- Clamps the upper flange of a rubber bellows to the underside of a mower's housing, all round and watertight.
- Datum: the housing's flat underside and the bellows' axis.
- Bellows flange: radius 60, 1.2 mm thick, with a 0.8 mm bead at radius 57.5. It seals when held in a gap of 1.5 mm.
- The folds reach radius 53.5 and move up to 50 mm down through the ring.
- Housing: six 2.9 mm screws from below, at radius 66, 60 degrees apart, the first across the mower.
- Room: to radius 100, and 27 mm below the underside.
- Wet clippings and water jets from below.
- Needed: 60,000 a year.

The gap must not depend on how hard someone drives the screws. The ring therefore has a step 1.5 mm deep for the flange and bears on the housing outside it. Once it touches, the squeeze is right.

The step runs to radius 60.7, just past the flange, and the bore of 54.6 leaves about 1 mm to the folds.

Between screws the ring spans 66 mm and would bow away from the bead. The plate is 3.8 mm thick at the screws. A rim 2 mm wide at the outer edge makes it 8.8 mm deep there; for its width it is (8.8 / 3.8)³, about 12 times, as stiff as the plate. It hangs down outside the screws, clear of the folds.

PP-GF30 holds its stiffness when wet. The ring has no undercuts, so a simple two-part mould makes it.

The part in CadQuery (millimetres):

```python
"""Bellows ring, the way up that it is fitted. The housing's underside lies at z = FLOOR_Z, not at 0; z is the bellows' axis, and x runs across the mower."""

import math
import cadquery as cq

FINE_DRAFT = 0.6
FLOOR_Z = 129.4
MEDIUM = (2.9, 2.3, 3.3, 6.4)
RING_SCREWS = [(66 * math.cos(math.radians(60 * k)), 66 * math.sin(math.radians(60 * k))) for k in range(6)]


def tan(degrees):
    return math.tan(math.radians(degrees))


def peg(points, z0, z1, d, draft=FINE_DRAFT):
    """Round bosses or holes at points (x, y), d across at z0, that narrow toward z1 above it."""
    cone = cq.Solid.makeCone(d / 2, d / 2 - (z1 - z0) * tan(draft), z1 - z0)
    return cq.Workplane("XY", origin=(0, 0, z0)).pushPoints(points).eachpoint(lambda loc: cone.moved(loc))


BELLOWS_GAP = 1.5
BELLOWS_FLANGE_R = 60
RING_Z = FLOOR_Z - 3.8

seat = FLOOR_Z - BELLOWS_GAP
ring = (
    cq.Workplane("XZ")
    .polyline([(54.8, RING_Z), (69.4, RING_Z), (69.5, RING_Z - 5), (71.4, RING_Z - 5), (71.5, FLOOR_Z),
               (BELLOWS_FLANGE_R + 0.8, FLOOR_Z), (BELLOWS_FLANGE_R + 0.7, seat), (54.6, seat)])
    .close()
    .revolve(360, (0, 0, 0), (0, 1, 0))
    .cut(peg(RING_SCREWS, RING_Z - 1, FLOOR_Z + 1, MEDIUM[2] + 0.1))
)

result = ring
```
